A shaft turns the contacts inside an SF6 housing that is sealed for life. This part is the shaft's bearing and sealing bore through the front wall, which is resin and 52 mm thick. The part stays in that wall for good.

Taking the wall's front face as datum, the steel shaft has a 19.94 mm journal with two O-rings, 16 x 2.5 mm, in grooves 16 mm in diameter and 3.4 mm wide, which start 16 and 29.4 mm behind the datum. It is pushed in from the front with the rings fitted. Its collar, 28.6 mm across and 4 mm thick, ends level with the datum face, and a steel plate 3.4 mm thick then covers it. An M5 screw through the plate, 20.5 mm from the axis, must earth the part.

The shaft turns 60° each way from its middle place, for 1,000 operations. Gas is at 0.45 bar gauge, −25 to 40 °C. We build 1,500 switches a year.

The bore must guide the shaft, seal on two O-rings and stay tight in resin. I turn the sleeve from brass, which machines cleanly and runs well against a steel shaft, and ream the bore to 20 mm. That gives the journal 0.06 mm of play and squeezes the rings from 2.5 to 2 mm, or 20 %.

At the front a recess 29.5 mm across and 4.3 mm deep takes the collar with 0.3 mm of end play. Behind it the bore narrows from 22 to 20 mm over 3 mm, so the rings, 21 mm across when free, slide in without being cut.

Outside, the sleeve is 50.8 mm across with two grooves, 6 mm wide and 45 mm in diameter. The resin grips in them, and gas has a longer way along the surface. The front land is 18 mm long because the M5 hole, about 15 mm deep, would otherwise break into a groove.

The part in build123d (millimetres):

```python
"""Seal sleeve. z runs forward from its gas end; the wall's front face, the datum, is at z = 52."""

from build123d import *

PITCH = {5: 0.8, 6: 1, 8: 1.25, 12: 1.75, 16: 1.5}
TAPPED = {5: (11, 14), 8: (15, 20), 12: (23.5, 27), 16: (14, 18)}  # depth of thread and of drill
UP = (Align.CENTER, Align.CENTER, Align.MIN)
DOWN = (Align.CENTER, Align.CENTER, Align.MAX)
WALL = 11
TUB_Y = 307
NOSE_Y = 348
ROOM_Y = TUB_Y - WALL
SLEEVE_SCREW = (-20.5, 0)  # earths the seal sleeve and its shaft
SHAFT_D = 20
COLLAR_ROOM = (29.5, 4.3)
LEAD_IN = (1, 3)


def length_of(steps):
    return sum(step[1] for step in steps)


SEAL_SLEEVE = [(50.8, 12), (45, 6), (50.8, NOSE_Y - ROOM_Y - 42), (45, 6), (50.8, 18)]


def outline(corners):
    """A polygon; a third number rounds its corner."""
    with BuildSketch() as sketch:
        with BuildLine():
            Polyline([corner[:2] for corner in corners], close=True)
        make_face()
        for x, y, radius in (corner for corner in corners if len(corner) > 2):
            fillet(sketch.vertices().sort_by_distance((x, y, 0))[0], radius)
    return sketch.sketch


def grooves_of(steps):
    return [k for k in range(1, len(steps) - 1) if steps[k][0] < min(steps[k - 1][0], steps[k + 1][0])]


def contour(steps):
    """Corners (radius, z) of a turned piece; ends and shoulders are chamfered, flanks of grooves are not."""
    points, z, grooves = [], 0, grooves_of(steps)
    for k, (d, length, *given) in enumerate(steps):
        edge = given[0] if given else 0.5
        low, high = (edge * (j not in grooves and (not 0 <= j < len(steps) or steps[j][0] < d)) for j in (k - 1, k + 1))
        points += dict.fromkeys([(d / 2 - low, z), (d / 2, z + low), (d / 2, z + length - high), (d / 2 - high, z + length)])
        z += length
    return points


def turned(steps, across_flats=None):
    revolve(Plane.XZ * outline([(0, 0), *contour(steps), (0, length_of(steps))]), Axis.Z)
    if across_flats:
        extrude(hexagon(across_flats), length_of(steps), mode=Mode.INTERSECT)


def hexagon(across_flats):
    with BuildSketch() as sketch:
        RegularPolygon(across_flats / 2, 6, major_radius=False)
    return sketch.sketch


def drilled(z, d, depth, point=True):
    """A hole along the axis, into the end that lies at z."""
    with Locations(Location((0, 0, z), (180 if z else 0, 0, 0))):
        Cylinder(d / 2, depth, align=UP, mode=Mode.SUBTRACT)
        if point:
            with Locations((0, 0, depth)):
                Cone(d / 2, 0, 0.3 * d, align=UP, mode=Mode.SUBTRACT)


def tap_drill(d):
    return round(d - PITCH[d] + 0.01, 1)


def tapped(z, d):
    drilled(z, tap_drill(d), TAPPED[d][1], point=d < 16)
    drilled(z, d, TAPPED[d][0], point=False)


top = length_of(SEAL_SLEEVE)
with BuildPart() as sleeve:
    turned(SEAL_SLEEVE)
    drilled(top, SHAFT_D, top)
    drilled(top, *COLLAR_ROOM, point=False)
    with Locations((0, 0, top - COLLAR_ROOM[1])):
        Cone(SHAFT_D / 2, SHAFT_D / 2 + LEAD_IN[0], LEAD_IN[1], align=DOWN, mode=Mode.SUBTRACT)  # leads the O-rings in
    with Locations(SLEEVE_SCREW):
        tapped(top, 5)

result = sleeve.part
```
